- The driven wheel of a compound gear in a servo's reduction train; it takes power from a small pinion and passes it to its own hub.
- Driving pinion: 9 teeth, module 0.3, 20 degrees, profile shift +0.55, 6.0 mm away. The reduction is 31:9. All backlash is already taken off that pinion.
- Hub: hardened steel, with nine low ridges 2.58 mm across and 2.28 mm between them, 1.3 mm long from the wheel's underside (z 0).
- Neighbouring gears come as near as z -0.1 below and z 1.65 above, and the wheel itself can float up 0.2 mm.
- The housing wall is 4.9 mm from the axis.
- Torque at stall: 59 mN m, either way. Greased.
- 60,000 a year.

The ratio and centre distance fix 31 teeth, and the mating pinion's shift calls for -0.55 here. The tip diameter becomes 9.57 mm, just inside the housing wall.

Free-cutting brass C360 turns and hobs quickly and is soft enough for the hub's ridges to bite. The tooth force is 59 / 4.65 = 12.7 N. On a 1.3 mm face, with a tooth-form factor of about 3.5, the root sees 12.7 x 3.5 / (1.3 x 0.3) = 114 MPa. The same 1.3 mm uses the whole hub and leaves 0.15 mm to the gear above at full float.

The bore is 2.50 mm, so the ridges cut in by 0.08 mm on the diameter and carry the torque without a key. Both ends of the bore have a 0.1 mm lead-in. The wheel is therefore the same either way up, and nobody has to orient it before pressing.

The part in CadQuery (millimetres):

```python
"""Third wheel."""

from math import acos, cos, pi, radians, sin, tan
import cadquery as cq

MODULE = 0.3
PRESSURE_ANGLE = 20
SHIFT = 0.55
WHEEL_TEETH = 31
THIRD_FACE = 1.3
WHEEL_BORE = 2.5
BORE_BREAK = 0.1


def polar(radius, angle):
    return radius * cos(angle), radius * sin(angle)


def tooth_outline(count, shift):
    """Involute teeth, one of them along +X."""
    angle = radians(PRESSURE_ANGLE)
    tip = MODULE * (count + 2 + 2 * shift) / 2
    root = MODULE * (count - 2.5 + 2 * shift) / 2
    base = MODULE * count / 2 * cos(angle)
    thickness = MODULE * (pi / 2 + 2 * shift * tan(angle))
    involute = lambda a: tan(a) - a
    half = lambda r: thickness / (MODULE * count) + involute(angle) - involute(acos(min(base / r, 1)))
    pitch = 2 * pi / count
    radii = [base + (tip - base) * (k / 4) ** 1.5 for k in range(5)]
    outline = cq.Workplane("XY").moveTo(*polar(root, -half(base)))
    for k in range(count):
        mid = k * pitch
        rising = [polar(r, mid - half(r)) for r in radii]
        falling = [polar(r, mid + half(r)) for r in reversed(radii)]
        outline = (
            outline.lineTo(*rising[0])
            .spline(rising[1:], includeCurrent=True)
            .threePointArc(polar(tip, mid), falling[0])
            .spline(falling[1:], includeCurrent=True)
            .lineTo(*polar(root, mid + half(base)))
            .threePointArc(polar(root, mid + pitch / 2), polar(root, mid + pitch - half(base)))
        )
    return outline.close()


result = (
    tooth_outline(WHEEL_TEETH, -SHIFT)
    .extrude(THIRD_FACE)
    .faces(">Z")
    .workplane(origin=(0, 0, 0))
    .hole(WHEEL_BORE)
    .edges("%CIRCLE")
    .edges(cq.selectors.RadiusNthSelector(0))
    .chamfer(BORE_BREAK)
)
```
